A crank that locks two gates turns in a double-row ball bearing, 72 outside and 27 wide. This part holds the bearing and carries the gearmotor above it. Origin on the crank's axis, at the seat; x runs along the supporting beam.

The seat is the floor of a channel, 4.76 thick, with a 62 hole on the axis. Between the channel's inner bends 83 mm are flat. M8 x 20 screws come up through the floor at x ±68, y ±26.

The motor's flange is 116 x 82, with a 62 pilot 3 deep and M5 x 20 screws through 8 mm at x ±50, y ±34. The crank's end stands 31.5 above the seat, right under the motor's face, and must not rub on it. So that face belongs 31.6 to 32 above the seat, and the motor's shaft must be in line with the bearing.

When a pallet runs into one gate, a link pulls the crank with 6 kN, mostly along x, 42 below the bearing's middle. Damp air; 120 a year.

The pull and its overhang make 6 kN x 42 mm = 250 Nm, which tries to tilt the bearing. So I want a solid block, bolted down on a long base. Aluminium 6061-T6 flat bar of 82.55 x 31.75 fits the channel's flat and the motor's height; it is only sawn to 160. At 31.75 the motor clears the crank's end by just 0.25, and extruded bar can be 0.3 thin. So measure the bar before sawing, and use only what is 31.6 to 32 thick.

From below a 72 seat, 27 deep, takes the whole bearing. Above it a 62 bore leaves a shoulder 4.75 thick. Shoulder and channel floor shut the outer ring in, without a circlip. The same 62 bore centres the motor, and as both diameters are bored in one holding, shaft and bearing line up.

The pull passes 28.5 below the seat, so 6 kN x 28.5 mm = 170 Nm tilt the block on the channel. Across 136 mm they lift each M8 with about 0.6 kN. The screws have 15 mm of thread in the aluminium. The M5 threads come from above, clear of them.

The model, in build123d:

```python
"""Crank housing."""

from functools import cache
from build123d import *

CORNERS = ((-1, -1), (1, -1), (1, 1), (-1, 1))
CRANK_BEARING = (35, 72, 27)
HOUSING = (160, 82.55, 31.75)
HOUSING_SCREWS = [(sx * 68, sy * 26) for sx, sy in CORNERS]
WORM_PILOT = 62
WORM_SCREWS = [(sx * 50, sy * 34) for sx, sy in CORNERS]
CUT = Mode.SUBTRACT
UP, DOWN = (Align.CENTER, Align.CENTER, Align.MIN), (Align.CENTER, Align.CENTER, Align.MAX)


def level(z):
    """Sketch plane with (x, y), facing up."""
    return Plane.XY.offset(z)


def bosses(plane, spots, d, height, mode=Mode.ADD):
    with Locations(plane), Locations(*spots):
        Cylinder(d / 2, height, align=UP, mode=mode)


def holes(plane, spots, d, depth):
    """Holes that go in from the plane, against the way it faces."""
    with Locations(plane), Locations(*spots):
        Cylinder(d / 2, depth, align=DOWN, mode=CUT)


@cache
def make_crank_housing():
    """Shuts the bearing's outer ring in between its shoulder and the beam's floor, and centres the gearmotor on its top."""
    length, width, height = HOUSING
    with BuildPart() as housing:
        Box(length, width, height, align=UP)
        holes(level(height), [(0, 0)], WORM_PILOT, height)
        bosses(level(0), [(0, 0)], CRANK_BEARING[1], CRANK_BEARING[2], CUT)
        mouths = housing.edges().filter_by(GeomType.CIRCLE).sort_by(Axis.Z)
        chamfer([mouths[0], mouths[-1]], 0.5)
        for d, depth in ((8, 19), (6.8, 22)):
            bosses(level(0), HOUSING_SCREWS, d, depth, CUT)
        for d, depth in ((5, 14), (4.2, 17)):
            holes(level(height), WORM_SCREWS, d, depth)
    return housing.part


result = make_crank_housing()
```
